- Joins the two legs of a drone's skid frame and carries one end of the cage with battery and payload.
- Datum: the middle of the piece, x along it.
- Legs: 25 mm aluminium tubes whose axes cross it at x = ±245.8. They lean inward toward the top, 14.2° from square. The joints are welded all round.
- Cage: two tees, 60 mm long and 28 mm in outside diameter, slide over it and are welded on at x = ±162. Their walls need at least 2.5 mm.
- Load: 70 kg hang from four tees on two such pieces. At 2 g that is 343 N downward on each tee.
- Rain, and washing after use.
- 200 a year.

The tees leave room for 23 mm at most, so I take the stock size below that, 22 x 2 mm 6061 tube. Between the tees the bending moment is constant: 343 N x 84 mm = 28.8 N m. On a section modulus of 577 mm³ that makes 50 MPa, which the softened metal beside a weld can also bear. The frame is aged after welding to win strength back.

The tube is sawn 484 mm long. Both ends are then coped to a 25.2 mm cylinder at the legs' lean, so the weld has a close joint all round.

Welding closes both ends, and the hot air inside would blow through the last of the weld. A 3 mm hole in the underside lets it out, and later drains water. It lies where the tube is in tension, and the section there still sees only about 58 MPa on average.

The model, in CadQuery:

```python
"""Cross tube."""

from math import radians, sqrt, tan
import cadquery as cq

BOTH = (1, -1)
LEG_D = 25
LEG_LEAN = 14.7
RUNNER_X = 415
RUNNER_Z = 18
RAIL_Z = 893
CROSS_Z = 663
HEEL_Y = 454
SHOULDER_Y = 224
RAIL_X = RUNNER_X - (RAIL_Z - RUNNER_Z) * tan(radians(LEG_LEAN))
CROSS_X = RUNNER_X - (CROSS_Z - RUNNER_Z) * tan(radians(LEG_LEAN))
CROSS_D, CROSS_WALL, CROSS_HALF, COPE_D = 22, 2, 242, LEG_D + 0.2
CROSS_VENT_D = 3  # in the underside: it vents the tube as its ends are welded shut, and drains it
COPE_SLOPE = (RUNNER_X - RAIL_X) / sqrt((RAIL_Z - RUNNER_Z) ** 2 + (HEEL_Y - SHOULDER_Y) ** 2)

tube = (
    cq.Workplane("YZ")
    .circle(CROSS_D / 2)
    .circle(CROSS_D / 2 - CROSS_WALL)
    .extrude(CROSS_HALF, both=True)
)
for s in BOTH:  # coped to the legs
    leg = cq.Plane(origin=(s * CROSS_X, 0, 0), xDir=(0, 1, 0), normal=(-s * COPE_SLOPE, 0, 1))
    tube = tube.cut(cq.Workplane(leg).circle(COPE_D / 2).extrude(1.5 * CROSS_D, both=True))

vent = (
    cq.Workplane("XY", origin=(0, 0, -CROSS_D / 2))
    .circle(CROSS_VENT_D / 2)
    .extrude(CROSS_WALL + 1)
)
result = tube.cut(vent)
```
